On the right track unit of a stair-climbing wheelchair, this part keeps hands and clothes off the upper run of a cleated belt 50 mm wide, whose cleats pass up to 56 mm above the unit's rear pivot. Measured forward from that pivot and sideways from the belt's middle, the two side plates end 58 mm up, and their outer faces stand at 52 mm as far as 142, at 32 from 178 to 728 and at 44 from 744 on, with M4 threads 38 mm up at 290, 640 and 836 on both sides. A drive chain comes down on the inner side behind 178, between 31 and 48 mm from the belt's middle, and on the outer side a tyre passes 49 mm out, between 170 and 630; one is needed a year, for dry use. With the unit level, the wheel's fixed carrier stands nearer than the tyre, 37 mm out, and its turning hub nut 35. A gusset of the frame, 37 to 43 out on the outer side, then reaches forward to 34 at the cover's height, and a clutch plate hangs over the belt, down to 61.6 above the pivot.

One cover a year means cut and folded sheet. I take 1 mm stainless 304, which is thin and still hard enough for knocks.

- **Top:** it runs from 38 to 846 mm, with its underside 59 above the pivot, 3 clear of the cleats. Its rear edge stays 4 ahead of the gusset, and its upper face, at 60, passes 1.6 under the clutch plate.
- **Flaps:** five fold down outside the side plates, only along their straight lengths. Where the plates slant, one straight bend can't follow them, so the sheet is relieved there.
- **Inner rear:** the chain comes down between belt and side plate, so the top can't reach the plate. If it merely stopped 29 from the belt's middle, fingers could reach the belt through a slot up to 21 mm wide. A sixth flap therefore hangs between belt and chain, from 38 to 170 and down to 28 above the pivot, 8 below the belt's teeth. With its outer face at 29 it stays 3 clear of the belt's edge and 2 of the chain. The slot beside it stays open for the chain.
- **Outer flaps** reach further down than the inner ones, which end 28 above the pivot.

All six bends are 90 degrees the same way with a 1 mm inside radius, so one tool setting does them. Six 4.5 mm holes meet the threads. Where the tyre passes, the outer flap's face stands at 33, well inside the tyre's 49, but only 2 from the hub nut and 4 from the carrier. Its screws therefore need button heads: these are 2.2 high and clear the carrier by 1.8, where a cap head, 4 high, would touch it.

CAD program (FreeCAD, mm):

```python
"""Right track cover, drawn as the left one and mirrored at the end.

X runs forward from the pivot, Y = 0 is the belt's middle with -Y outward on the finished piece, and Z = 0 is the top's underside, 59 above the pivot.
"""

from math import sin, sqrt, tan

import FreeCAD as App
import Part
from FreeCAD import Vector

CLEAR = {3: 3.4, 4: 4.5, 5: 5.5, 6: 6.6, 8: 9, 10: 11}
CORE_W = 60
SIDE_T = 2
SIDE_TOP = 58
REAR_JOG, FRONT_JOG = (142, 178, 20), (728, 744, 12)  # from, to, out
COVER_T, COVER_FROM, COVER_TO, COVER_V, COVER_MIDDLE_U, COVER_FRONT_U = 1, 38, 846, 38, (290, 640), 836
COVER_REAR = [(COVER_FROM, 56), (12, 56, 20), (-7, 46, 2), (-3, 32, 20), (18, 11, 25), (140, 8, 1)]
COVER_MIDDLE = [(181, 8, 1), (680, 6, 20), (707, -33, 15), (725, -34, 1)]
COVER_FRONT = [(747, -35, 1), (822, -34, 20), (COVER_TO, 30, 20)]
COVER_INNER_V = 28
COVER_GUARD_TO, COVER_GUARD_Y = 170, 29  # the flap between belt and chain: its front end, and its outer face from the belt's middle


def outline(points, y):
    """The upright face at y through (x, z) or (x, z, corner radius)."""
    corners = []
    for k, p in enumerate(points):
        here, before, after = (Vector(q[0], y, q[1]) for q in (p, points[k - 1], points[(k + 1) % len(points)]))
        if len(p) == 2:
            corners.append((here,))
            continue
        a, b = (before - here).normalize(), (after - here).normalize()
        half = a.getAngle(b) / 2
        middle = (a + b).normalize()
        corners.append((here + a * (p[2] / tan(half)), here + middle * (p[2] / sin(half) - p[2]), here + b * (p[2] / tan(half))))
    edges = []
    for corner, following in zip(corners, corners[1:] + corners[:1]):
        if len(corner) == 3:
            edges.append(Part.Arc(*corner).toShape())
        if (corner[-1] - following[0]).Length > 1e-6:
            edges.append(Part.LineSegment(corner[-1], following[0]).toShape())
    return Part.Face(Part.Wire(edges))


def flap(edge, points, holes=(), way=1):
    """A flap hanging from the top's edge, with its bend; points are (x, height above the pivot) with an optional corner radius."""
    t = COVER_T
    drop = SIDE_TOP + t
    start, end = points[0][0], points[-1][0]
    profile = [(u, v - drop, *r) for u, v, *r in [*points, (end, SIDE_TOP), (start, SIDE_TOP)]]
    plate = outline(profile, way * (edge + t)).extrude(Vector(0, way * t, 0))
    for u in holes:
        plate = plate.cut(Part.makeCylinder(CLEAR[4] / 2, 3 * t, Vector(u, way * edge, COVER_V - drop), Vector(0, way, 0)))

    def at(out, z):
        return Vector(start, way * (edge + out), z)

    s = sqrt(0.5)
    section = Part.Wire([
        Part.Arc(at(0, t), at(2 * t * s, 2 * t * s - t), at(2 * t, -t)).toShape(),
        Part.LineSegment(at(2 * t, -t), at(t, -t)).toShape(),
        Part.Arc(at(t, -t), at(t * s, t * s - t), at(0, 0)).toShape(),
        Part.LineSegment(at(0, 0), at(0, t)).toShape(),
    ])
    return [plate, Part.Face(section).extrude(Vector(end - start, 0, 0))]


def make_left_track_cover():
    """The top, with a flap down each straight part of the side plates; at the inner one's rear it hangs between belt and chain. Y is outward."""
    t = COVER_T
    middle = CORE_W / 2 + SIDE_T - t
    rear, front = middle + REAR_JOG[2], middle + FRONT_JOG[2]
    guard = COVER_GUARD_Y - 2 * t  # where its bend starts

    u1, u2, u3, u4 = COVER_REAR[-1][0], COVER_MIDDLE[0][0], COVER_MIDDLE[-1][0], COVER_FRONT[0][0]
    outer = [(COVER_FROM, rear), (u1, rear), (u1, rear - 1), (u2 - 2, middle - 1.5), (u2, middle - 1.5), (u2, middle),
             (u3, middle), (u3, middle - 1.5), (u3 + 2, middle - 1.5), (u4, front - 1), (u4, front), (COVER_TO, front)]
    inner = [(COVER_TO, -front), (u4, -front), (u4, 1 - front), (u3 + 2, 1.5 - middle), (u3, 1.5 - middle), (u3, -middle),
             (u2, -middle), (u2, 2 - middle), (COVER_GUARD_TO + 2, 2 - middle), (COVER_GUARD_TO + 2, 1.5 - guard),
             (COVER_GUARD_TO, 1.5 - guard), (COVER_GUARD_TO, -guard), (COVER_FROM, -guard)]
    corners = [Vector(x, y, 0) for x, y in outer + inner]
    top = Part.Face(Part.makePolygon(corners + corners[:1])).extrude(Vector(0, 0, t))

    flaps = [
        *flap(rear, COVER_REAR),
        *flap(middle, COVER_MIDDLE, COVER_MIDDLE_U),
        *flap(front, COVER_FRONT, [COVER_FRONT_U]),
        *flap(front, [(u4, COVER_INNER_V, 3), (COVER_TO, COVER_INNER_V, 3)], [COVER_FRONT_U], -1),
        *flap(middle, [(u2, COVER_INNER_V, 3), (u3, COVER_INNER_V, 3)], COVER_MIDDLE_U, -1),
        *flap(guard, [(COVER_FROM, COVER_INNER_V, 3), (COVER_GUARD_TO, COVER_INNER_V, 3)], way=-1),
    ]
    return top.multiFuse(flaps).removeSplitter()


result = make_left_track_cover().mirror(Vector(0, 0, 0), Vector(0, 1, 0))
Part.show(result)
```
